- Holds a roller's end bearing in a slotted side plate of a cable stripper. The same piece must fit all four slots.
- Datum: the bearing's axis and the plate's mid-thickness.
- Plate 25 thick. Slot 66 wide, open at the top, its floor 32 below the axis with 5.5 corner radii.
- Bearing 6205: outside 52, width 15, centred in the plate. The block goes on by hand from the outer end of the shaft.
- An M8 screw enters from one slot wall, 16 below the axis, and locks the block. This wall is on the left in two slots and on the right in the other two.
- Another block may come down to 38 above the axis. Beside the screw's wall, a sliding wedge 24 thick needs a 60 degree ramp that meets the wall 6 above the axis.
- Bearing load about 3 kN running, 12 kN sideways in a jam.
- Copper chips fall from the inner side. 2,000 a year.

One block for four slots means that everything one-sided appears twice: a ramp and an 8.4 mm dimple on both sides. At 2,000 a year, one milling program for C45 is worth the extra cuts.

The body is 65.9 wide, for 0.1 play in the slot. Beside the bearing only 6.9 mm of wall is left, but the slot backs it. A jam load of 12 kN over 52 x 15 mm is 15 N/mm². Between bore and ramp 5.6 mm remains.

The bore is 52.02, so that the block slides on by hand. A lip with a 45 mm hole stops it on the bearing's outer face.

A 76 mm wide flange bears on the plate's inner face. I leave it whole behind the ramps, where it keeps chips off the wedge. The lower corners are cut at 45 degrees to clear the slot's radii.

The model, in build123d:

```python
"""Lower block."""

import math
from build123d import *

CHAMFER = 1
DRILL_POINT = 118
CENTRES = 76
HOUSING_T = 25
SLOT_W, SLOT_R, SLOT_PLAY = 66, 5.5, 0.1
BLOCK_BORE = 52.02  # H7: the block slides on and off its bearing by hand
BLOCK_UNDER, BLOCK_FLANGE_W, BLOCK_FLANGE_T, FLANGE_PLAY, BLOCK_LIP_D = 32, 76, 3.5, 0.2, 45
BEARING_W = 15
SIDE_SCREW_DROP = 16
RAMP_H = 32
RAMP_ANGLE = 60
RAMP_W = RAMP_H / math.tan(math.radians(RAMP_ANGLE))
DIMPLE_D = 8.4
DIMPLE_DEPTH = 6
UP, DOWN = (Align.CENTER, Align.CENTER, Align.MIN), (Align.CENTER, Align.CENTER, Align.MAX)
X = Vector(1, 0, 0)
Z = Vector(0, 0, 1)
SIDES = (-1, 1)


def at(point, way=Z, across=None):
    """A place with its z along way and its x along across."""
    return Plane(origin=point, z_dir=way, x_dir=across or (X if abs(Vector(way).Z) > 0.99 else Z)).location


def drill_point(d):
    return d / 2 / math.tan(math.radians(DRILL_POINT / 2))


def turned(profile):
    """A solid about z from its half section (radius, z)."""
    with BuildPart(mode=Mode.PRIVATE) as solid:
        with BuildSketch(Plane.XZ):
            with BuildLine():
                Polyline(*profile, close=True)
            make_face()
        revolve(axis=Axis.Z)
    return solid.part


def bearing_block(under, over):
    """The bearing's axis is z, the flange lies toward -z against the housing's inner face."""
    with BuildPart(mode=Mode.PRIVATE) as block:
        with Locations((0, (over - under) / 2, -HOUSING_T / 2 - BLOCK_FLANGE_T)):
            Box(SLOT_W - SLOT_PLAY, under + over, HOUSING_T + BLOCK_FLANGE_T, align=UP)
            Box(BLOCK_FLANGE_W, under + over, BLOCK_FLANGE_T - FLANGE_PLAY, align=UP)
        Hole(BLOCK_LIP_D / 2)
        with Locations((0, 0, BEARING_W / 2)):
            Cylinder(BLOCK_BORE / 2, HOUSING_T + BLOCK_FLANGE_T, align=DOWN, mode=Mode.SUBTRACT)  # housing seat 6205
        chamfer(block.edges().filter_by(GeomType.CIRCLE).group_by(Axis.Z)[0], CHAMFER)
    return block.part


with BuildPart() as block:
    add(bearing_block(BLOCK_UNDER, CENTRES / 2))
    with BuildSketch():  # clears the slot's corners
        with Locations(*[(s * BLOCK_FLANGE_W / 2, -BLOCK_UNDER) for s in SIDES]):
            RegularPolygon(SLOT_R + (BLOCK_FLANGE_W - SLOT_W) / 2, 4)
    extrude(amount=HOUSING_T, both=True, mode=Mode.SUBTRACT)
    with BuildSketch(Plane.XY.offset(HOUSING_T / 2)):  # the wedge's ramp, on both sides so that the block fits any slot; the flange keeps chips out
        Polygon((SLOT_W / 2, CENTRES / 2), (SLOT_W / 2 - RAMP_W, CENTRES / 2), (SLOT_W / 2, CENTRES / 2 - RAMP_H), align=None)
        mirror(about=Plane.YZ)
    extrude(amount=-HOUSING_T - FLANGE_PLAY, mode=Mode.SUBTRACT)
    with Locations(*[at((s * SLOT_W / 2, -SIDE_SCREW_DROP, 0), s * X) for s in SIDES]):
        add(turned([(0, -DIMPLE_DEPTH), (DIMPLE_D / 2, drill_point(DIMPLE_D) - DIMPLE_DEPTH), (DIMPLE_D / 2, 0), (0, 0)]), mode=Mode.SUBTRACT)  # the side screw locks it

result = block.part
```
